Between each jack and the beam of a pallet lift we want something soft that shares the load evenly and lets the beam tilt and shift by about a millimetre. It carries 3.8 kN between a steel seat, 96 x 54 mm with a 38 mm bore, and a beam 70 mm wide with a 40 mm hole. Two 10 mm shoulder screws pass it, 72 mm apart along the seat, and a 34 mm disc on the turning spindle moves through its middle. Grease from the screw will reach it, and some stores are at -20 °C; 800 a year.

Grease rules out natural rubber, so the pad is NBR, of 70 Shore A. It is 6 mm thick and flat, cut from sheet on a steel-rule die, which costs little for 800 a year.

The outline is an 80 mm circle cut to the seat's 54 mm width. With its openings taken off, about 2,400 mm2 is left, so 3.8 kN gives 1.6 MPa. With about 15 MPa of stiffness for this shape and hardness, the pad gives by some 0.6 mm, and its edges bulge by about 1 mm.

Loaded rubber bulges inward, and the disc turns in there. The bore is therefore 42 mm, 4 mm clear of the disc all round.

The shoulder screws stand so near the ends that closed holes would break through the edge. They become open slots 10.5 mm wide instead. Stiffness at -20 °C has to be tested.

CAD program (FreeCAD, mm):

```python
"""Nut pad. Unloaded, its bore stands 4 mm off the stop disc and 8.5 mm off the spindle; under load it bulges by about a millimetre."""

import FreeCAD as App
import Part
from FreeCAD import Vector

NUT_SEAT_W = 54
PAD_D = 80
PAD_T = 6
PAD_HOLE = 42
PIN_D = 10
PIN_PCD = 72

pad = Part.makeCylinder(PAD_D / 2, PAD_T)
pad = pad.common(Part.makeBox(PAD_D + 2, NUT_SEAT_W, PAD_T, Vector(-(PAD_D + 2) / 2, -NUT_SEAT_W / 2, 0)))
pad = pad.cut(Part.makeCylinder(PAD_HOLE / 2, PAD_T))

# Pin slots, open to the rim
slot_r = (PIN_D + 0.5) / 2
x_in = PIN_PCD / 2
x_out = x_in + PIN_D
p1 = Vector(x_in, slot_r, 0)
p2 = Vector(x_in, -slot_r, 0)
p3 = Vector(x_out, -slot_r, 0)
p4 = Vector(x_out, slot_r, 0)
profile = Part.Wire([
    Part.Arc(p1, Vector(x_in - slot_r, 0, 0), p2).toShape(),
    Part.LineSegment(p2, p3).toShape(),
    Part.LineSegment(p3, p4).toShape(),
    Part.LineSegment(p4, p1).toShape(),
])
slot = Part.Face(profile).extrude(Vector(0, 0, PAD_T))
for angle in (0, 180):
    pad = pad.cut(slot.rotated(Vector(0, 0, 0), Vector(0, 0, 1), angle))

result = pad.removeSplitter()
Part.show(result)
```
